Halfway through a micro servo's reduction, one gear runs free on a 1.2 mm steel shaft that itself turns slowly with the output. Both its mates stand on the same side, on one axis 6.0 mm away: a 10-tooth driving pinion of module 0.25 (shift +0.3) from −0.2 to 1.1 mm above this gear's underside, and a 32-tooth driven wheel of module 0.3 (shift −0.55) from 1.15 to 3.1, both at a 22.5° pressure angle. Stalled, it carries 16 mN·m; it must also pass the push of fitting a horn from the output gear's hub, 3.3 mm above its underside, to a crescent below it between radii 1.02 and 2.0. Yearly need: 500,000, greased, for indoor use.

Two jobs shape this gear: it multiplies torque, and it is a strut between the output and the case.

For the strut, the hub runs solid from end to end. It is 3.25 mm high, so it stands 0.05 mm clear of the output gear until a horn is pressed on. Its underside stays flat out to a radius of 1.8 mm, where it bears on the crescent.

The centres call for 38 teeth at module 0.25 and 8 at module 0.3. The wheel's face is 0.9 mm, so that it ends below the driven wheel. The small pinion carries 16 / 1.2 = 13 N at stall. A profile shift of +0.55 broadens its roots and leaves 0.31 mm of wall round the 1.24 mm bore.

Wheel and pinion are moulded together in nylon, which fills that wall. I estimate 43 MPa in the roots at stall, near what damp nylon stands, so a stall test must confirm it. The gate sits in a web sunk 0.3 mm.

The part in FreeCAD (millimetres):

```python
"""Second gear."""

import FreeCAD as App
import Part
from FreeCAD import Vector
from math import acos, cos, degrees, pi, radians, sin, tan

STAGES = [(0.2, 9, 47), (0.25, 10, 38), (0.3, 8, 32), (0.4, 7, 23)]
TOOTH_FORMS = [(0.35, 0.92, 1.15, 0.25), (0.3, 0.98, 1.08, 0.25), (0.55, 0.82, 1.25, 0.2), (0.1, 1.02, 0.78, 0.2)]
PRESSURE_ANGLE, BACKLASH = 22.5, [0.05, 0.05, 0.04, 0.03]  # more where nylon swells, least at the output
GEAR_Z = [15.8, 16.8, 17.95, 20.1]  # undersides of the three compound gears and the output gear
WHEEL_FACE = [0.8, 0.9, 1.95, 3.75]
GEAR_TOP = [17.9, 20.05, 23.85]
SHAFT_D = 1.2
RUN_PLAY = 0.04
WEB_R, WEB_RIM, WEB_DEPTH = 1.8, 1.1, [0.2, 0.3, 0.55]  # the sunk web of each wheel, which hides its gate
INSIDE_R = 0.3


def polar(r, angle):
    return Vector(r * cos(radians(angle)), r * sin(radians(angle)), 0)


def teeth(z, stage, pinion, phase):
    """Involute teeth of a stage's pinion or wheel, with round roots; the first tooth points along phase."""
    m, count = STAGES[stage][0], STAGES[stage][1 if pinion else 2]
    shift, addendum, mate_addendum, tip_room = TOOTH_FORMS[stage]
    if not pinion:
        shift, addendum, mate_addendum = -shift, mate_addendum, addendum
    alpha, pitch_r = radians(PRESSURE_ANGLE), m * count / 2
    base_r, tip_r, root_r = pitch_r * cos(alpha), pitch_r + m * (addendum + shift), pitch_r - m * (mate_addendum + tip_room - shift)
    thickness = m * (pi / 2 + 2 * shift * tan(alpha)) - BACKLASH[stage] / 2
    involute = lambda a: tan(a) - a
    half = lambda r: degrees(thickness / (2 * pitch_r) + involute(alpha) - involute(acos(min(base_r / r, 1))))
    foot_r = max(base_r, root_r + 0.45 * m)
    radii = [foot_r + (tip_r - foot_r) * (k / 4) ** 1.5 for k in range(5)]
    edges = []
    for k in range(count):
        a, step = phase + 360 * k / count, 360 / count
        rising, falling = Part.BSplineCurve(), Part.BSplineCurve()
        rising.interpolate([polar(r, a - half(r)) for r in radii])
        falling.interpolate([polar(r, a + half(r)) for r in reversed(radii)])
        tip = Part.Arc(polar(tip_r, a - half(tip_r)), polar(tip_r, a), polar(tip_r, a + half(tip_r)))
        root = Part.Arc(polar(foot_r, a + half(foot_r)), polar(root_r, a + step / 2), polar(foot_r, a + step - half(foot_r)))
        edges += [curve.toShape() for curve in (rising, tip, falling, root)]
    return Part.Face(Part.Wire(edges)).translated(Vector(0, 0, z))


def gap_toward(stage, angle):
    """The phase of a stage's wheel that turns a tooth gap toward angle."""
    return angle + 180 / STAGES[stage][2]


stage = 1
wheel_side = 180
pinion_side = 180

height = GEAR_TOP[stage] - GEAR_Z[stage]
wheel = teeth(0, stage, False, gap_toward(stage, wheel_side)).extrude(Vector(0, 0, WHEEL_FACE[stage]))
pinion = teeth(WHEEL_FACE[stage], stage + 1, True, pinion_side).extrude(Vector(0, 0, height - WHEEL_FACE[stage]))
gear = wheel.fuse(pinion).removeSplitter()

rim, depth = STAGES[stage][0] * STAGES[stage][2] / 2 - WEB_RIM, WEB_DEPTH[stage]
web = Part.makeCone(rim, rim - INSIDE_R, depth).cut(Part.makeCone(WEB_R, WEB_R + INSIDE_R, depth))
web = web.makeFillet(INSIDE_R, [e for e in web.Edges if abs(e.CenterOfMass.z - depth) < 1e-6])
gear = gear.cut(web)

sink_r = SHAFT_D / 2 + 0.2
gear = gear.cut(Part.makeCylinder((SHAFT_D + RUN_PLAY) / 2, height))
gear = gear.cut(Part.makeCone(sink_r, 0, sink_r / tan(radians(60 / 2))))

result = gear
Part.show(result)
```
